Below a gearbox in a hosed-down robot drive, a spline nut turns with a 15 mm shaft and needs a closed grease space that also centres the drive's outer shell. From the gearbox's lower face, 70 mm across with a 54 mm pilot that stands out 2 mm, the nut has a flange 43 mm across for 7 mm and then a 23 mm barrel to 40 mm. Four M4 screws pass the gearbox on a 62 mm circle, with their heads below; a 15 × 26 × 5 mm lip seal must end flush at 46 mm, where the shell has a 40.2 mm bore with an O-ring. The shell leaves 75 mm of width round the gearbox, and the motor's heat should find a way out; 600 a year.

One turned sleeve can locate on the gearbox, shut in the grease, hold the seal and centre the shell. I use 6061-T6, because it also leads heat from the gearbox toward the shell, and anodise it since its end is exposed to water.

A 70 mm flange, 5 mm thick, sits on the gearbox with a 54 mm pilot bore, 2.5 mm deep, so the face seats before the pilot bottoms. Pilot and seal seat share one axis, which keeps the lip true to the shaft.

Inside, the bore steps down with the nut: 45 mm round its flange, 33 mm round the barrel and 24 mm at its end. Nothing touches the turning nut, and the space between holds grease.

Outside, 53 mm leaves 1 mm beside the 7 mm screw heads, and the last 34 mm are 40 mm across for the shell and its O-ring. The walls there are at least 3.5 mm. A 1.5 mm long taper at the tip leads the O-ring on.

The part in build123d (millimetres):

```python
"""Pod nose. Piloted on the gearbox, it shuts the spline nut in with its grease, carries the shaft's seal and centres the shell. z points up: the gearbox's lower face lies at z = -234 and the nose's tip, 46 below it, at -280."""

import math
from collections import namedtuple
from build123d import *

Ring = namedtuple("Ring", "d D w")  # bore, outside, width


def sin(degrees):
    return math.sin(math.radians(degrees))


def cos(degrees):
    return math.cos(math.radians(degrees))


def circle_of(count, d, first=0):
    return [(d / 2 * cos(first + 360 * k / count), d / 2 * sin(first + 360 * k / count)) for k in range(count)]


CLEAR = {3: 3.4, 4: 4.5, 5: 5.5, 6: 6.6, 8: 9, 10: 11}
POD_SEAL = Ring(15, 26, 5)
POD_BOTTOM = -280
POD_REDUCER_UNDER = -234
POD_REDUCER_D = 70
NOSE_PILOT = 54
POD_REDUCER_SCREWS = circle_of(4, 62, 45)
NOSE_D = 40
NOSE_FLANGE = 5
SPLINE_NUT = Ring(15, 23, 40)
SPLINE_FLANGE = Ring(15, 43, 7)
HANGING, STANDING = (Align.CENTER, Align.CENTER, Align.MAX), (Align.CENTER, Align.CENTER, Align.MIN)


def above(z):
    return Plane.XY.offset(z)


def polygon(plane, points):
    return Face(Wire.make_polygon([plane.from_local_coords(p) for p in points]))


def stepped(start, outside, inside=(), edge=0.5):
    """Half section of a turned piece from z = start: steps of (diameter, to z), or (from diameter, to diameter, to z) for a taper. Square outer corners get a lead-in."""
    def chain(steps):
        points, z = [], start
        for *ds, end in steps:
            points += [Vector(ds[0] / 2, z), Vector(ds[-1] / 2, end)]
            z = end
        return points

    loop = chain(outside) + chain(inside or [(0, outside[-1][-1])])[::-1]
    loop = [p for p, q in zip(loop, loop[1:] + loop[:1]) if (p - q).length > 1e-6]
    way, points = math.copysign(1, outside[-1][-1] - start), []
    for before, p, after in zip(loop[-1:] + loop, loop, loop[1:] + loop[:1]):
        a, b = p - before, after - p
        size = min(edge, 0.4 * a.length, 0.4 * b.length)
        square = p.X > 0 and size > 0.1 and way * a.normalized().cross(b.normalized()).Z > 0.99
        points += [p - a.normalized() * size, p + b.normalized() * size] if square else [p]
    return polygon(Plane.XZ, points)


def drill(plane, spots, d, depth):
    """Holes under the plane, or under each of several; a negative depth goes up from it."""
    with Locations(*(p.location * Pos(*spot) for p in (plane if isinstance(plane, list) else [plane]) for spot in spots)):
        Cylinder(d / 2, abs(depth), align=HANGING if depth > 0 else STANDING, mode=Mode.SUBTRACT)


SPLINE_END = POD_REDUCER_UNDER - SPLINE_NUT.w

top, flange = POD_REDUCER_UNDER, POD_REDUCER_UNDER - SPLINE_FLANGE.w
with BuildPart() as nose:
    revolve(stepped(POD_BOTTOM, [(NOSE_D - 1.5, NOSE_D, POD_BOTTOM + 1.5), (NOSE_D, flange - 5), (NOSE_PILOT - 1, top - NOSE_FLANGE), (POD_REDUCER_D, top)],
                    [(POD_SEAL.D, POD_BOTTOM + POD_SEAL.w), (SPLINE_NUT.D + 1, SPLINE_END + 2), (NOSE_D - 7, flange - 1.5), (SPLINE_FLANGE.D + 2, top - 2.5), (NOSE_PILOT, top)]), Axis.Z)
    drill(above(top), POD_REDUCER_SCREWS, CLEAR[4], NOSE_FLANGE)

result = nose.part
```
